- Holds the last gear stage and the wheel axle of a robot's drive, and slides up and down on two upright rods.
- Datum: the wheel axis and the joint face with a lid, which carries the motor. Depths run toward the wheel, whose inner face is at 46 mm.
- Gear: 117 mm over its teeth, from 3 to 19 mm deep. Pinion: 36 mm, with its axis 73.5 mm forward.
- Bearing, 42 mm outside: 23 to 35 mm. Shaft seal, 40 x 7 mm, outside it.
- Rods, 16 mm, stand 86 mm behind and 126 mm ahead of the axis, 22 mm deep. Their flanged bushes are 22 mm outside and 25 mm long, with flanges of 28 x 3 mm.
- Rubber stops on the rods, 50 mm above and 40 mm below the axis, must allow 20 mm of travel up and 10 mm down. A coil spring round each rod, 30 mm outside, presses on the top.
- A 6 mm pin must hold it raised, entering from either end, 7 mm deep.
- Loads at the floor, 71 mm deep and 100 mm below the axis: 546 N up, 328 N sideways. Peak torque: 45 N m.
- 200 a year.

The gears, bearing, seal and rods must all keep true to one another, so I mill one block of 6061-T6 plate. At 200 a year, no casting tool is called for.

The block is 44 mm thick, 2 mm clear of the wheel. The gear room is 21 mm deep, with pockets of 122 and 45 mm that clear the teeth by 2.5 and 4.5 mm. The bearing's 42.02 mm seat is bored from the same side. A 35 mm shoulder separates it from the seal's 40 mm seat.

Two ears, 60 mm high, each take a bush from above and one from below. The tyre's loads twist them with 546 × 0.049 + 328 × 0.1 = 60 N m. Over bush centres 35 mm apart, the nearer rod's bushes carry about 1.1 kN each, or 3 MPa.

For the lid there are two dowel holes for position and six M5 threads. A blind 6.2 mm hole in each end face takes the service pin. Chamfers lead in the bearing, the seal and the bushes.

The model, in CadQuery:

```python
"""Gear housing, laid on its joint face.

The wheel axis is z, with z = 0 at the joint face and UP toward the wheel.
x is forward on the robot, and MOTOR_Y and ROD_Y count along it; y, here AHEAD, is the robot's vertical.
"""

import math
import cadquery as cq

SIDES = (-1, 1)
DRILL_POINT = 0.3  # of its diameter, at 118 degrees
MODULE = 1.5
GEAR_TEETH = 76
PINION_TEETH = 22
MOTOR_Y = MODULE * (GEAR_TEETH + PINION_TEETH) / 2
HOUSING_X = 136
HOUSING_THICK = 44
GEAR_ROOM = 21
BEARING_Z = 23
SEAL_Z = 37
ROD_Y = (-86, 126)
EAR_HEIGHT = 60
EAR_REACH = 18
BUSH_D = 22
BUSH_FLANGE = 3
BUSH_SINK = 28.5
LID_SCREWS = [(-52, -42), (-52, 42), (36, -57), (36, 57), (108, -22), (108, 22)]
LID_DOWELS, DOWEL_D, DOWEL_DEPTH, LID_THREAD = [(-66, 14), (78, -36)], 4, 9, 14
GEAR_POCKET, PINION_POCKET = MODULE * GEAR_TEETH + 8, MODULE * PINION_TEETH + 12
OUTER_SEAT = (42.02, BEARING_Z + 12)
SEAL_D = 40
SEAL_SHOULDER_D = 35
SEAL_ENTRY = (1, 30)
LEAD_IN = 0.5
SERVICE_HOLE = 6.2
SERVICE_DEPTH = 10
SERVICE_X = HOUSING_X + 7


def drilled(d, point, side, depth):
    """A blind hole with the drill's point."""
    return (
        cq.Workplane("XZ", origin=point)
        .polyline([(0, 0), (0, d / 2), (-side * depth, d / 2), (-side * (depth + DRILL_POINT * d), 0)])
        .close()
        .revolve(360, (0, 0), (1, 0))
    )


EAR_ENDS = (ROD_Y[0] - EAR_REACH, ROD_Y[1] + EAR_REACH)
SERVICE_MOUTHS = [(y, 0, SERVICE_X - HOUSING_X) for y in EAR_ENDS]


def housing_outline():
    """Round the gear and the pinion, with the two ears for the rods; each corner (x, y, r) has a radius of its own."""
    (rear, front), ear = EAR_ENDS, EAR_HEIGHT / 2
    body = [(-63, 46, 9), (-30, 67, 30), (42, 67, 16), (66, 46, 20), (98, 40, 12)]
    upper = [(rear, ear, 5), (-63, ear, 7), *body, (106, ear, 7), (front, ear, 5)]
    return upper + [(x, -y, r) for x, y, r in upper[::-1]]


corners = housing_outline()
housing = cq.Workplane("XY").polyline([(x, y) for x, y, r in corners]).close().extrude(HOUSING_THICK)
for x, y, r in corners:
    housing = housing.edges("|Z").edges(cq.selectors.NearestToPointSelector((x, y, HOUSING_THICK / 2))).fillet(r)

# Room for the gear and the pinion
housing = housing.cut(cq.Workplane("XY").circle(GEAR_POCKET / 2).extrude(GEAR_ROOM))
housing = housing.cut(cq.Workplane("XY").center(MOTOR_Y, 0).circle(PINION_POCKET / 2).extrude(GEAR_ROOM))

# Bearing seat, shoulder and seal seat
seat_r, seat_end = OUTER_SEAT[0] / 2, OUTER_SEAT[1]
entry, entry_angle = SEAL_ENTRY
bore = (
    cq.Workplane("XZ")
    .polyline([
        (0, GEAR_ROOM),
        (seat_r + LEAD_IN, GEAR_ROOM),
        (seat_r, GEAR_ROOM + LEAD_IN),
        (seat_r, seat_end),
        (SEAL_SHOULDER_D / 2, seat_end),
        (SEAL_SHOULDER_D / 2, SEAL_Z),
        (SEAL_D / 2, SEAL_Z),
        (SEAL_D / 2, HOUSING_THICK - entry),
        (SEAL_D / 2 + entry * math.tan(math.radians(entry_angle)), HOUSING_THICK),
        (0, HOUSING_THICK),
    ])
    .close()
    .revolve(360, (0, 0), (0, 1))
)
housing = housing.cut(bore)

# Rod bores, sunk at both ends for the flanges of the bushes
ear = EAR_HEIGHT / 2
flange = ear - BUSH_FLANGE
half = [
    (BUSH_SINK / 2, ear),
    (BUSH_SINK / 2, flange),
    (BUSH_D / 2 + LEAD_IN, flange),
    (BUSH_D / 2, flange - LEAD_IN),
]
rod_bore = (
    cq.Workplane("XY")
    .polyline([(0, ear), *half, *[(x, -y) for x, y in half[::-1]], (0, -ear)])
    .close()
    .revolve(360, (0, 0), (0, 1))
)
for y in ROD_Y:
    housing = housing.cut(rod_bore.translate((y, 0, HOUSING_THICK / 2)))

# Lid screws and dowels
housing = housing.cut(cq.Workplane("XY").pushPoints(LID_SCREWS).circle(5 / 2).extrude(LID_THREAD))
housing = housing.cut(cq.Workplane("XY").pushPoints(LID_DOWELS).circle((DOWEL_D - 0.02) / 2).extrude(DOWEL_DEPTH))
housing = housing.faces("<Z").edges(cq.selectors.RadiusNthSelector(0)).chamfer(LEAD_IN)

for s, mouth in zip(SIDES, SERVICE_MOUTHS):
    housing = housing.cut(drilled(SERVICE_HOLE, mouth, s, SERVICE_DEPTH))

result = housing
```
